Nine leads hang in a loop between a pull-out electrical drawer and the frame of a rail cart, and this part anchors them at the frame end. It attaches to the flat front of a cross member; the leads rise vertically 34 in front of that face, each held by a cable gland M16 × 1.5, 22 across flats, screwed in from below. Above, four leads go to a duct 100 left of the centreline, four to a duct 100 right of it, and the ninth runs on to a beacon further right. The loads are the leads' weight and the tug of the drawer. One is needed per cart, 60 a year.

Every gland needs a thread and room for a spanner. A laser-cut bar of 8 S235 gives the M16 × 1.5 thread its full 8 of length, so no nuts are needed on top, where the leads turn toward the ducts.

Within each of two groups the holes are 35 apart. A 22 hexagon measures 25.4 over its corners, which leaves about 10 between neighbours. Four holes, from −155 to −50, sit around the left duct. Five, from 15 to 155, serve the right duct and the beacon, whose lead takes the outermost.

The bar is 346 × 52: 18 from the hole centres to the free edges, and 34 to the weld. The two front corners are rounded by 8, as hands and leads pass there when the drawer is out.

The part in OpenSCAD (millimetres):

```openscad
// Gland bar. x = 0 is the cart's centreline, y = 0 the line of the holes and z = 0 the underside, where the glands enter; the cross member's face is at y = 34.
// GLAND_Y and AXLE_Y count from the middle of the cart and serve only to work out the bar's depth.

$fn = 96;
eps = 0.01;

AXLE_Y = 1300;
CROSS_W = 200;
GLAND_XS = [-155, -120, -85, -50, 15, 50, 85, 120, 155];
GLAND_Y = -1434;
GLAND_D = 16;
GLAND_BAR_T = 8;
GLAND_BAR_LAND = 18;
CORNER_R = 8;

start = GLAND_XS[0] - GLAND_BAR_LAND;
end = GLAND_XS[len(GLAND_XS) - 1] + GLAND_BAR_LAND;
face_y = -GLAND_Y - AXLE_Y - CROSS_W / 2;

module outline() {
    hull() {
        for (x = [start + CORNER_R, end - CORNER_R])
            translate([x, -GLAND_BAR_LAND + CORNER_R])
                circle(r = CORNER_R);
        translate([start, 0])
            square([end - start, face_y]);
    }
}

difference() {
    linear_extrude(height = GLAND_BAR_T)
        outline();
    for (x = GLAND_XS)
        translate([x, 0, -eps])
            cylinder(d = GLAND_D, h = GLAND_BAR_T + 2 * eps);
}
```
